Two rotary dampers slow a tipping hopper on a bait boat. Each needs one bracket to hold its body to the deck and another to turn its rotor with the hopper, so 16,000 are needed a year. The damper is 20 mm across and 22 mm long; from each end a stub stands out 4 mm, 12 mm round with two flats 8 mm apart. The deck's seat lies 12 mm below the damper's axis and the hopper's 12 mm above it, each with two M3 screws in line with the damper's middle, 14 and 31 mm ahead of the axis. A bracket passes up to 3 N m, in splashing fresh water.

The two seats mirror each other about the damper's axis, so one shape serves both when it is turned upside down. That makes all 16,000 alike. I laser-cut it from 2 mm aluminium 5052-H32, bend it once to an angle and anodise it against the wet.

The upright flange stands 0.3 mm off the damper's end and has an eye with two flats, 0.15 mm clear of the stub all round. At 3 N m the flats carry a couple about 6 mm apart: 3,000 / 6 = 500 N on 2 × 4.5 mm, or 56 MPa on average. At least 3 mm of metal is left round the eye.

The foot stops 9 mm ahead of the axis. Its two 4.2 mm holes take M3 clinch nuts, so the screws can be driven from the far side of deck or hopper. The rear hole's centre is 14 - 9 = 5 mm from the foot's end, and an M3 clinch nut needs 4.8 mm. A foot that stopped at 9.5 mm would leave 4.5 mm, 0.3 mm too little, so the edge might bulge and the nut hold badly. At 9 mm the foot still clears the damper by over 3 mm.

The model, in build123d:

```python
"""Damper bracket. One on the deck holds a damper's body, and one upside down under the hopper turns its rotor."""

import math
from build123d import *

SILL_Z = 191
HINGE_X = 542
HINGE_Z = 203
HINGE_T, HINGE_R = 2, 2
LEAF_X = 505
LEDGE_SCREWS_X = (511, 528)
CLINCH_D = 4.2
DAMPER_L = 22
STUB_D = 12
STUB_FLATS = 8
STUB_PLAY = 0.15
BRACKET_FOOT, BRACKET_EYE = (-9, -5.5), (10, 7.5)  # the foot's free corner, 5 aft of the rear clinch nut's centre; the eye's reach and half height


def tan(degrees):
    return math.tan(math.radians(degrees))


def pegs(spots, d, z0, z1, draft=0.0):
    """Upright bosses or core pins: d across at z0, opening out toward z1 by the draft."""
    up, far = (0, 0, 1 if z1 > z0 else -1), d / 2 + abs(z1 - z0) * tan(draft)
    planes = [Plane((x, y, z0), z_dir=up) for x, y in spots]
    return [Solid.make_cone(d / 2, far, abs(z1 - z0), p) if draft else Solid.make_cylinder(d / 2, abs(z1 - z0), p) for p in planes]


def rounded(corners):
    """A flat outline from its corners (x, y, radius)."""
    with BuildSketch() as flat:
        Polygon(*[(x, y) for x, y, _ in corners], align=None)
        for x, y, r in corners:
            if r:
                fillet(flat.vertices().sort_by_distance((x, y, 0))[0], r)
    return flat.sketch


BACK, FRONT = SILL_Z - HINGE_Z, LEAF_X - HINGE_X  # the foot's seat and its front edge, from the damper's axis, on which the hopper turns


def channel(y0, y1, side):
    """A channel from y0 to y1 outside, about the damper's axis, whose flanges are cut to the sketch side."""
    with BuildPart() as part:
        with BuildSketch(Plane.YZ):
            with Locations(((y0 + y1) / 2, BACK + 20)):
                RectangleRounded(y1 - y0, 40, HINGE_R + HINGE_T)
                RectangleRounded(y1 - y0 - 2 * HINGE_T, 40 - 2 * HINGE_T, HINGE_R, mode=Mode.SUBTRACT)
        extrude(amount=50, both=True)
        extrude(Plane.XZ * side, amount=50, both=True, mode=Mode.INTERSECT)
    return part.part


BRACKET_Y = DAMPER_L / 2 + 0.3 + HINGE_T
BRACKET_SIDE = [(FRONT, BACK, 0), (BRACKET_FOOT[0], BACK, 0), (BRACKET_FOOT[0], -BRACKET_EYE[1], 0), (BRACKET_EYE[0], -BRACKET_EYE[1], 7), (*BRACKET_EYE, 7),
                (-BRACKET_EYE[0], BRACKET_EYE[1], 4), (FRONT, BACK + 9, 2)]
BRACKET_HOLES = [(x - HINGE_X, 0) for x in LEDGE_SCREWS_X]


def stub_section(play=0.0):
    with BuildSketch() as section:
        Circle(STUB_D / 2 + play)
        Rectangle(2 * STUB_D, STUB_FLATS + 2 * play, mode=Mode.INTERSECT)
    return section.sketch


with BuildPart() as bracket:
    add(channel(-3 * BRACKET_Y, BRACKET_Y, rounded(BRACKET_SIDE) - stub_section(STUB_PLAY)))
    split(bisect_by=Plane((0, BRACKET_FOOT[1], 0), z_dir=(0, 1, 0)))
    add(pegs(BRACKET_HOLES, CLINCH_D, BACK, BACK + HINGE_T), mode=Mode.SUBTRACT)

result = bracket.part
```
